Datum: middle of the sealing face; z down in the car, y rearward, x left seen from the front.

- Collects coolant at 120 °C from a radiator core: 108 kPa in use, 145 kPa in test.
- Foot: enters a groove 678 x 42.5, corner radius 10.5, and squeezes the 2.7 mm rubber gasket there to 2. Tabs close over it at z 2, reaching in to 673.4 x 37.9.
- Pins, downward: 13 x 18 from z 32.5, x ±281. They carry 383 N of shock together.
- Outlet hose 28: x 205, z 23, to y 60.
- M6 fan bolts, face y 32, z 19: x -236, -72, 100, 240.
- Holds an oil cooler, 18 across and 394 long. Its two 14 mm studs pass the rear wall at x -199 and 151, z 20. Seats of 28, in sealing collars of 32, bear inside; springs of 28 outside.
- Drain plug M10 x 1.25: x -20, z 31, head seated at y 49, O-ring 10 x 2.
- 30,000 a year.

The cooler sets the depth and the pins set the ends. The tank is 41 deep over its middle and 15.5 at both ends, where brackets bring the pins' shoulders to 32.5.

It is moulded in PA6-GF30 with a 2.5 mm wall. The brackets are pocketed from front and rear, which leaves a middle web and ribs in place of thick blocks. A gusset braces each toward the tank's end.

The cooler's collars need flat wall up to z 36. At a depth of 41 the corner radius begins at 33, so the floor bulges to 44 at both studs. There, in test, the side wall sees about 0.145 x 43² x 6 / (8 x 2.5²) = 32 MPa.

The drain boss has a seat 1.55 deep, which squeezes the 2 mm O-ring by 22%. Its thread is tapped after moulding and starts 8 deep. Slotted bosses take staked M6 square nuts.

The model, in FreeCAD:

```python
"""Bottom tank."""

import FreeCAD as App
import Part
from FreeCAD import Vector
from math import cos, radians, sin, tan

PITCH = 10
HEADER_L, HEADER_H, TAB_W = 682, 8, 7
HEADER_W, HEADER_R = 46.5, 12.5
PLATE = 2
TAB_R, TAB_REACH = 0.4, 4.3
GASKET_SET = 2
FOOT_Z = PLATE + GASKET_SET
FOOT_H = HEADER_H - PLATE - FOOT_Z
FOOT_IN = PLATE + 0.2
WALL_IN = TAB_REACH + 0.3
WALL, DRAFT, PAD_DRAFT, CORE_DRAFT = 2.5, 1.5, 1, 0.6
TANK_L, TANK_W, TANK_R = HEADER_L - 2 * WALL_IN, HEADER_W - 2 * WALL_IN, HEADER_R - WALL_IN
GATE_W, GATE_H, GATE_CLEAR = 3.5, 2, 0.5  # the gate's lug on the foot, as high as the end tabs and clear behind them
GATE_X, GATE_Y = FOOT_IN - HEADER_L / 2, (PITCH + TAB_W + GATE_W) / 2 + GATE_CLEAR
KNEE_R, PAD_CORNER, PAD_EDGE, PAD_PROUD = 9, 1.8, 0.7, 0.2
STUB_D, STUB_BEAD, STUB_STOP, STUB_END = 28, 29.8, 33, 60  # for 28 mm hose
BOSS_W, BOSS_UP, BOSS_DIP = 18.5, 8.5, 2  # fan bosses
BOSS_FRONT, BOSS_BACK, BOSS_DOWN, BOSS_GUSSET, NUT_SEAT = 13, 32, 7.5, 6, 29
NUT_AF = 10
NUT_T = 5
NUT_PLAY = 0.3
BOLT_HOLE = 6.6
STAKE_W, STAKE_DENT, STAKE_H = 3, 1.2, 1.2  # a hot punch dents each ear and spreads a lug over the nut
END_H, DEEP_H, DEEP_X, BULGE_H, BULGE_RAMP = 15.5, 41, 245, 44, 7
BULGES = [(-199, 47), (151, 58)]  # x, length
BRACKET_X, BRACKET_L, BRACKET_H, BRACKET_RIB_X, GUSSET_X, GUSSET_H = 282, 51, 32.5, 285, 328, 28
POCKET_H = END_H + 0.5  # the floor of the brackets' pockets
LOW_PIN_X, LOW_PIN_D, LOW_PIN_L = 281, 13, 18
OUTLET = (205, 23)
LOW_BOSSES = [(x, 19) for x in (-236, -72, 100, 240)]
DRAIN, DRAIN_END, DRAIN_BOSS_D = (-20, 31), 49, 18  # (x, height), rear face, diameter
DRAIN_MOUTH = 8  # plain bore that clears the plug's side hole and the run-out of its thread
PLUG_D = 10
PLUG_GLAND_H = 1.55
PLUG_GLAND_W = 2.6
COOLER_H = 20
STUD_HOLE = 14.4
X, Y, Z = Vector(1, 0, 0), Vector(0, 1, 0), Vector(0, 0, 1)


def rearward(body, x, z):
    """A body drawn along z, turned to point to the rear."""
    return body.rotated(Vector(), X, -90).translated(Vector(x, 0, z))


def frontward(body, x, y, z):
    """A body drawn along z, turned to point to the front."""
    return body.rotated(Vector(), X, 90).translated(Vector(x, y, z))


def polygon(points):
    return Part.Face(Part.makePolygon([*points, points[0]]))


def turned(*points):
    """A solid of revolution about z, from (radius, z)."""
    return polygon([Vector(r, 0, z) for r, z in points]).revolve(Vector(), Z, 360)


def block(length, width, height, x, y, z):
    """A box that stands on z, centred on x and y."""
    return Part.makeBox(length, width, height, Vector(x - length / 2, y - width / 2, z))


def rounded(length, width, radius, z):
    x, y = length / 2 - radius, width / 2 - radius
    corners = [Vector(x, y, z), Vector(-x, y, z), Vector(-x, -y, z), Vector(x, -y, z)]
    if not radius:
        return Part.makePolygon([*corners, corners[0]])
    arcs = [Part.makeCircle(radius, corner, Z, 90 * i, 90 * i + 90) for i, corner in enumerate(corners)]
    edges = []
    for arc, following in zip(arcs, arcs[1:] + arcs[:1]):
        edges += [arc, Part.makeLine(arc.Vertexes[-1].Point, following.Vertexes[0].Point)]
    return Part.Wire(edges)


def drafted(length, width, height, taper, radius=0):
    """A block on z = 0 that narrows upward by the taper, with sharp or rounded corners."""
    lean = height * tan(radians(taper))
    top = rounded(length - 2 * lean, width - 2 * lean, radius - lean if radius else 0, height)
    return Part.makeLoft([rounded(length, width, radius, 0), top], True, True)


def fillet_top(body, radius):
    top = max(body.Faces, key=lambda f: f.CenterOfMass.z)
    return body.makeFillet(radius, top.Edges)


def pad(length, width, height):
    return fillet_top(drafted(length, width, height, PAD_DRAFT, PAD_CORNER), PAD_EDGE)


def side_face(points):
    """The tank's side view, with a knee at every corner but the first and the last."""
    edges, start = [], points[0]
    for before, corner, after in zip(points, points[1:], points[2:]):
        u, v = (before - corner).normalize(), (after - corner).normalize()
        half = u.getAngle(v) / 2
        reach = KNEE_R / tan(half)
        first, last = corner + u * reach, corner + v * reach
        middle = corner + (u + v).normalize() * (KNEE_R / sin(half) - KNEE_R)
        edges += [Part.makeLine(start, first), Part.Arc(first, middle, last).toShape()]
        start = last
    edges += [Part.makeLine(start, points[-1]), Part.makeLine(points[-1], points[0])]
    return Part.Face(Part.Wire(edges))


def tank_form(line, pads, inset):
    """A tank's outside (inset 0) or its room (inset WALL), under a roof line, with square-edged pads."""
    lean = tan(radians(DRAFT))
    roof = [(line[0][0] + line[0][1] * lean, line[0][1]), *line[1:-1], (line[-1][0] - line[-1][1] * lean, line[-1][1])]
    below = 10
    points = [(TANK_L / 2 + below * lean, -below), *reversed(roof), (-TANK_L / 2 - below * lean, -below)]
    side = side_face([Vector(x, -TANK_W, z) for x, z in points])
    if inset:
        side = side.makeOffset2D(-inset)

    # the front and rear walls lean in by the draft
    half, top = TANK_W / 2 - inset, BULGE_H + below
    section = polygon([
        Vector(-TANK_L, -half - below * lean, -below),
        Vector(-TANK_L, half + below * lean, -below),
        Vector(-TANK_L, half - top * lean, top),
        Vector(-TANK_L, -half + top * lean, top),
    ]).extrude(X * (2 * TANK_L))
    form = side.extrude(Y * (2 * TANK_W)).common(section)
    faces = sorted(form.Faces, key=lambda f: f.CenterOfMass.y)
    edges = [e for face in (faces[0], faces[-1]) for e in face.Edges if e.CenterOfMass.z > 0]
    form = form.makeFillet(TANK_R - inset, edges)
    form = form.cut(block(2 * TANK_L, 2 * TANK_W, 2 * below, 0, 0, -2 * below))
    for x, length, height in pads:
        width = TANK_W - 2 * inset + (-PAD_PROUD if inset else 2 * PAD_PROUD)
        form = form.fuse(pad(length - 2 * inset, width, height - inset).translated(Vector(x, 0, 0)))
    return form


def foot():
    """The ledge under the tabs. A lug at one end takes the gate, above the header's rim and away from the gasket."""
    ledge = drafted(HEADER_L - 2 * FOOT_IN, HEADER_W - 2 * FOOT_IN, FOOT_H, PAD_DRAFT, HEADER_R - FOOT_IN)
    ledge = fillet_top(ledge, TAB_R)
    length = WALL_IN + WALL / 2 - FOOT_IN
    lug = drafted(length, GATE_W, TAB_R + GATE_H, PAD_DRAFT)
    return ledge.fuse(lug.translated(Vector(GATE_X + length / 2, GATE_Y, FOOT_H - TAB_R)))


def pin(d, length):
    """A mounting pin, cored from its tip."""
    r, lean = d / 2, length * tan(radians(PAD_DRAFT))
    return turned((0, -1), (r, -1), (r, 0), (r - lean, length - 1), (r - lean - 0.8, length), (r - WALL, length), (r - WALL - lean, 0), (0, 0))


def stub():
    """A hose stub along z, with a shoulder that stops the hose and a bead that keeps it on."""
    r, bead, root = STUB_D / 2, STUB_BEAD / 2, TANK_W / 2 - TANK_R - 1
    return turned((0, root), (bead + 0.5, root), (bead + 0.1, STUB_STOP), (r, STUB_STOP), (r, STUB_END - 7), (bead, STUB_END - 6),
                  (bead, STUB_END - 4), (r - 0.5, STUB_END), (0, STUB_END))


def bore(d, start, end):
    """A core pin's hole along z, widening toward its end."""
    return turned((0, start), (d / 2, start), (d / 2 + (end - start) * tan(radians(CORE_DRAFT)), end), (0, end))


def stub_bore():
    return bore(STUB_D - 2 * WALL - 0.5, TANK_W / 2 - TANK_R - WALL, STUB_END)


def fan_boss(staked):
    """Two ears and a back plate round a slot for a square nut, whose middle is at z = 0; two gussets carry it."""
    low, floor = -BOSS_DOWN - BOSS_GUSSET, -NUT_AF / 2
    boss = fillet_top(drafted(BOSS_W, BOSS_BACK - BOSS_FRONT, BOSS_UP - low, PAD_DRAFT), 1.5)
    boss = boss.translated(Vector(0, (BOSS_FRONT + BOSS_BACK) / 2, low))
    slope = polygon([
        Vector(-BOSS_W, BOSS_FRONT, low),
        Vector(-BOSS_W, BOSS_BACK, low),
        Vector(-BOSS_W, BOSS_BACK, -BOSS_DOWN),
    ])
    boss = boss.cut(slope.extrude(X * (2 * BOSS_W)))
    gap = drafted(BOSS_W - 2 * WALL, 2 * BOSS_GUSSET, BOSS_BACK - BOSS_FRONT, PAD_DRAFT)
    boss = boss.cut(frontward(gap, 0, BOSS_BACK, low))
    slot = [(NUT_AF + NUT_PLAY, NUT_SEAT, NUT_T + NUT_PLAY), (BOLT_HOLE + 1, NUT_SEAT - 1, NUT_T + 2), (NUT_AF + 1, NUT_SEAT - NUT_T - 2, BOSS_FRONT)]
    for width, y, depth in slot:
        # the corners are all but sharp at the floor and grow rounder upward
        core = drafted(width, depth, BOSS_UP - floor, -CORE_DRAFT, 0.01)
        boss = boss.cut(core.translated(Vector(0, y - depth / 2, floor)))
    boss = boss.cut(block(NUT_AF + 1, 2 * NUT_T + 6, BOSS_DIP, 0, NUT_SEAT, BOSS_UP - BOSS_DIP))
    boss = boss.cut(Part.makeCylinder(BOLT_HOLE / 2, NUT_T, Vector(0, BOSS_BACK, 0), -Y))
    if staked:
        ears = [(side * NUT_AF / 2, NUT_SEAT - NUT_T / 2, NUT_AF / 2) for side in (-1, 1)]
        for ear in ears:
            boss = boss.cut(block(2 * STAKE_DENT, STAKE_W, BOSS_UP, *ear))
        for ear in ears:
            boss = boss.fuse(block(2 * STAKE_DENT, STAKE_W, STAKE_H, *ear))
    return boss


def bottom_form(inset):
    shoulder = DEEP_X + DEEP_H - END_H
    bulges = []
    for x, length in BULGES:
        a, b = x - length / 2, x + length / 2
        bulges += [(a - BULGE_RAMP, DEEP_H), (a, BULGE_H), (b, BULGE_H), (b + BULGE_RAMP, DEEP_H)]
    line = [(-TANK_L / 2, END_H), (-shoulder, END_H), (-DEEP_X, DEEP_H), *bulges, (DEEP_X, DEEP_H), (shoulder, END_H), (TANK_L / 2, END_H)]
    return tank_form(line, [(x, BRACKET_L, POCKET_H) for x in (-BRACKET_X, BRACKET_X) if inset], inset)


def bracket():
    """The box under a lower pin: pocketed from front and rear, with a gusset toward the tank's end."""
    left, right = BRACKET_X - BRACKET_L / 2, BRACKET_X + BRACKET_L / 2
    length = GUSSET_X - right + 3
    gusset = drafted(length, WALL, GUSSET_H - END_H + 2, PAD_DRAFT)
    gusset = gusset.translated(Vector(right - 1 + length / 2, 0, END_H - 1))
    run, rise = GUSSET_X - right, GUSSET_H - END_H
    slope = polygon([
        Vector(GUSSET_X + run, -WALL, END_H - rise),
        Vector(GUSSET_X + run, -WALL, GUSSET_H + rise),
        Vector(right - run, -WALL, GUSSET_H + rise),
    ])
    gusset = gusset.cut(slope.extrude(Y * (2 * WALL)))
    box = pad(BRACKET_L, TANK_W + 2 * PAD_PROUD, BRACKET_H).translated(Vector(BRACKET_X, 0, 0))
    for a, b in ((left + WALL + 0.5, BRACKET_RIB_X - WALL / 2), (BRACKET_RIB_X + WALL / 2, right - WALL - 0.5)):
        middle = (a + b) / 2
        pocket = drafted(b - a, BRACKET_H - WALL - POCKET_H, TANK_W / 2, -PAD_DRAFT, PAD_EDGE)
        pocket = frontward(pocket, middle, -WALL / 2, (POCKET_H + BRACKET_H - WALL) / 2)
        box = box.cut(pocket).cut(pocket.rotated(Vector(middle, 0, 0), Z, 180))
    return box.fuse(gusset).fuse(pin(LOW_PIN_D, LOW_PIN_L).translated(Vector(LOW_PIN_X, 0, BRACKET_H)))


staked = True
drain_bore = PLUG_D

tank = bottom_form(0).fuse(foot())
right_bracket = bracket()
tank = tank.fuse(right_bracket).fuse(right_bracket.rotated(Vector(), Z, 180))
tank = tank.fuse(rearward(stub(), *OUTLET))
drain_boss = turned((0, 0), (DRAIN_BOSS_D / 2 + DRAIN_END * tan(radians(CORE_DRAFT)), 0), (DRAIN_BOSS_D / 2, DRAIN_END), (0, DRAIN_END))
tank = tank.fuse(rearward(drain_boss, *DRAIN))
boss = fan_boss(staked)
for x, z in LOW_BOSSES:
    tank = tank.fuse(boss.translated(Vector(x, 0, z)))

tank = tank.cut(bottom_form(WALL))
tank = tank.cut(rearward(stub_bore(), *OUTLET))

for radius, depth in (
    (PLUG_D / 2 + PLUG_GLAND_W, PLUG_GLAND_H),
    (PLUG_D / 2 + 0.15, DRAIN_MOUTH),
    (drain_bore / 2, DRAIN_END - TANK_W / 2 + TANK_R + WALL),
):
    tank = tank.cut(Part.makeCylinder(radius, depth, Vector(DRAIN[0], DRAIN_END, DRAIN[1]), -Y))

port_z = COOLER_H * cos(radians(DRAFT))  # COOLER_H is measured along the leaning rear wall
for x, _ in BULGES:
    tank = tank.cut(Part.makeCylinder(STUD_HOLE / 2, TANK_W / 2, Vector(x, TANK_W / 2, port_z), -Y))

result = tank.removeSplitter()
Part.show(result)
```
